We need the cuff that ties the lower end of a back-support suit to the wearer's right thigh, for girths of 45 to 60 cm over trousers, 10,000 a year. An elastic band 64 mm wide comes down from the seat, leaning about 20 degrees outward, and pulls with up to 125 N; with the datum at the middle of the cuff's rear, the band's end lies 5 mm outward and 15 mm up, on the side next to the leg. The cuff closes at the front of the thigh with a fastening patch 56 x 38 mm, centred 267 mm round the outside and 10 mm below the datum, which must find a mating field anywhere in that range of girths. It is worn while walking and squatting, and is machine washed.

The thigh swells and tapers, so the cuff is a 1 mm laminate that stretches by 30% along the girth. It is one flat piece, cut on a steel-rule die.

It is almost 700 mm long: 310 mm round the outside and 390 mm round the inside. The largest thigh takes 600 mm, and the rest is overlap for the closure. Away from the band the strip is roughly 45 to 60 mm high, and its edges curve so that it closes as a slight cone.

At the rear a tongue rises from the upper edge, to cover the band's last 25 mm or so. It is 78 mm wide for the 64 mm band, which leaves room for an edge binding. Its top slopes in the sense of the band's lean. The ends have 18 mm corners, so that they don't lift or catch.

CAD program (CadQuery, mm):

```python
"""Right cuff."""

import math
import cadquery as cq

HOOK_T = 1
CUFF_AT = (94, -24, 35)
CUFF_T = 1
CUFF_FACES = [(-7, 80, -3), (70, 86, -1), (112, 83, -1), (180, 92, -2), (246, 85, -3), (282, 85, -3)]  # the first, which carries the tongue, is as wide as the band
CUFF_R, CUFF_REAR_R = 70, 42
CUFF_OVERLAP = CUFF_T + 2 * HOOK_T
TONGUE = [(-37, 19, 7), (-34, 30, 7), (30, 46, 7), (41, 37, 22)]  # it rises from the cuff's upper edge, and the band ends behind it
CUFF_EDGE = [(-390, -10, 18), (-274, 6, 600), (-105, 6, 200), *TONGUE, (146, 34, 600), (310, 11, 18),
             (303, -43, 18), (146, -22, 600), (-10, -30, 600), (-115, -39, 900), (-268, -51, 900), (-380, -68, 18)]
FAR = 2000  # beyond every pattern
MARGIN = 1  # the walls that trim a roll reach this far past it


class Form:
    """A flat of the surface that cloth lies on, with the rolls that lead on to further flats."""

    def __init__(self, frame):
        self.frame = frame
        self.rolls = []

    def onto(self, place, radius):
        """Rolls on until it lies in that plane."""
        there = cq.Plane(self.frame.inverse * place)
        lean = cq.Vector(there.zDir.x, there.zDir.y, 0)
        way = lean.normalized()
        angle = math.atan2(lean.Length, there.zDir.z)
        crease = there.origin.dot(there.zDir) / way.dot(there.zDir)
        self.rolls.append(Roll(self.frame, way, crease - radius * math.tan(angle / 2), radius, angle))
        return self.rolls[-1].next

    def solids(self, pattern, thick):
        """The solids that a pattern becomes on this flat and on all that follows it."""
        flat, solids = pattern, []
        for roll in self.rolls:
            flat = flat.cut(roll.strip(0, FAR)).Faces()[0]
            past = pattern.intersect(roll.strip(roll.length, FAR)).Faces()[0]
            solids += [roll.solid(pattern, thick), *roll.next.solids(past, thick)]
        return [cq.Solid.extrudeLinear(flat, cq.Vector(0, 0, thick)).moved(self.frame), *solids]


class Roll:
    """A strip of a cylinder between two flats."""

    def __init__(self, frame, way, begin, radius, angle):
        self.way, self.along = way, cq.Vector(-way.y, way.x, 0)
        self.begin, self.radius, self.angle = begin, radius, math.degrees(angle)
        self.length = radius * angle
        centre = way * begin - cq.Vector(0, 0, radius)
        self.drum = frame * cq.Plane(centre, way, cq.Vector(0, 0, 1)).location  # its y is the roll's axis
        turn = cq.Location(cq.Vector(0, 0, 0), self.along, self.angle)
        self.next = Form(frame * cq.Location(centre) * turn * cq.Location((centre + way * self.length) * -1))

    def run(self, p):
        return p.dot(self.way) - self.begin

    def strip(self, low, high):
        """The part of the pattern's plane between two runs."""
        corners = [(low, -FAR), (high, -FAR), (high, FAR), (low, FAR)]
        points = [self.way * (self.begin + run) + self.along * spread for run, spread in corners]
        return cq.Face.makeFromWires(cq.Wire.makePolygon(points, close=True))

    def point(self, p, lift):
        """Where a point of the pattern comes to lie, in the drum's coordinates."""
        turn, r = self.run(p) / self.radius, self.radius + lift
        return cq.Vector(r * math.sin(turn), p.dot(self.along), r * math.cos(turn))

    def curve(self, edge, lift):
        shares = [(1 - math.cos(math.pi * k / 20)) / 2 for k in range(21)]
        return cq.Edge.makeSpline([self.point(p, lift) for p in edge.positions(shares)], parameters=shares, tol=1e-9)

    def solid(self, pattern, thick):
        face = pattern.intersect(self.strip(-MARGIN, self.length + MARGIN)).Faces()[0]
        walls = [
            cq.Face.makeRuledSurface(self.curve(edge, -MARGIN), self.curve(edge, thick + MARGIN))
            for edge in face.Edges()
            if -MARGIN + 1e-4 < self.run(edge.positionAt(0.5)) < self.length + MARGIN - 1e-4
        ]
        middle = face.Center()
        ring = (
            cq.Workplane("YZ")
            .moveTo(middle.dot(self.along), self.radius + thick / 2)
            .rect(2 * face.BoundingBox().DiagonalLength, thick)
            .revolve(self.angle, (0, 0, 0), (1, 0, 0))
            .val()
        )
        parts = ring.split(cq.Shell.makeShell(walls)).Solids()
        inside = self.point(middle, thick / 2)
        return next(part for part in parts if part.isInside(inside)).moved(self.drum)


def facing(bearing, lean, through):
    """A plane that faces the back at bearing 0 and the right at 90; with a lean it faces upward."""
    a, b = math.radians(bearing), math.radians(lean)
    normal = cq.Vector(math.sin(a) * math.cos(b), -math.cos(a) * math.cos(b), math.sin(b))
    return cq.Plane(through, cq.Vector(math.cos(a), math.sin(a), 0), normal)


def around(centre, bearing, distance, lean):
    a = math.radians(bearing)
    return facing(bearing, lean, cq.Vector(*centre) + cq.Vector(math.sin(a), -math.cos(a), 0) * distance)


def cuff_face(k, lift=0):
    return around(CUFF_AT, *CUFF_FACES[k]).location * cq.Location(cq.Vector(0, 0, lift))


def outline(corners):
    """A pattern through corners (u, v, radius)."""
    points = [cq.Vector(u, v, 0) for u, v, _ in corners]
    arcs = []
    for k, (_, _, radius) in enumerate(corners):
        corner = points[k]
        back = (points[k - 1] - corner).normalized()
        on = (points[(k + 1) % len(points)] - corner).normalized()
        half = back.getAngle(on) / 2
        reach = radius / math.tan(half)
        middle = corner + (back + on).normalized() * (radius / math.sin(half) - radius)
        arcs.append((corner + back * reach, middle, corner + on * reach))
    edges = []
    for k, arc in enumerate(arcs):
        edges += [cq.Edge.makeLine(arcs[k - 1][2], arc[0]), cq.Edge.makeThreePointArc(*arc)]
    return cq.Face.makeFromWires(cq.Wire.assembleEdges(edges))


def cloth(pattern, form, thick):
    """A cut piece, in the coordinates of the form's first flat."""
    first, *others = form.solids(pattern, thick)
    return cq.Workplane(obj=first.fuse(*others, tol=1e-5).moved(form.frame.inverse))


CUFF = Form(cuff_face(0))
CUFF.onto(cuff_face(1), CUFF_REAR_R).onto(cuff_face(2, CUFF_OVERLAP), CUFF_R - 4).onto(cuff_face(3, CUFF_OVERLAP), CUFF_R + CUFF_OVERLAP)
flat = CUFF.onto(cuff_face(5), CUFF_REAR_R)
for k in (4, 3, 2):
    flat = flat.onto(cuff_face(k), CUFF_R)

result = cloth(outline(CUFF_EDGE), CUFF, CUFF_T)
```
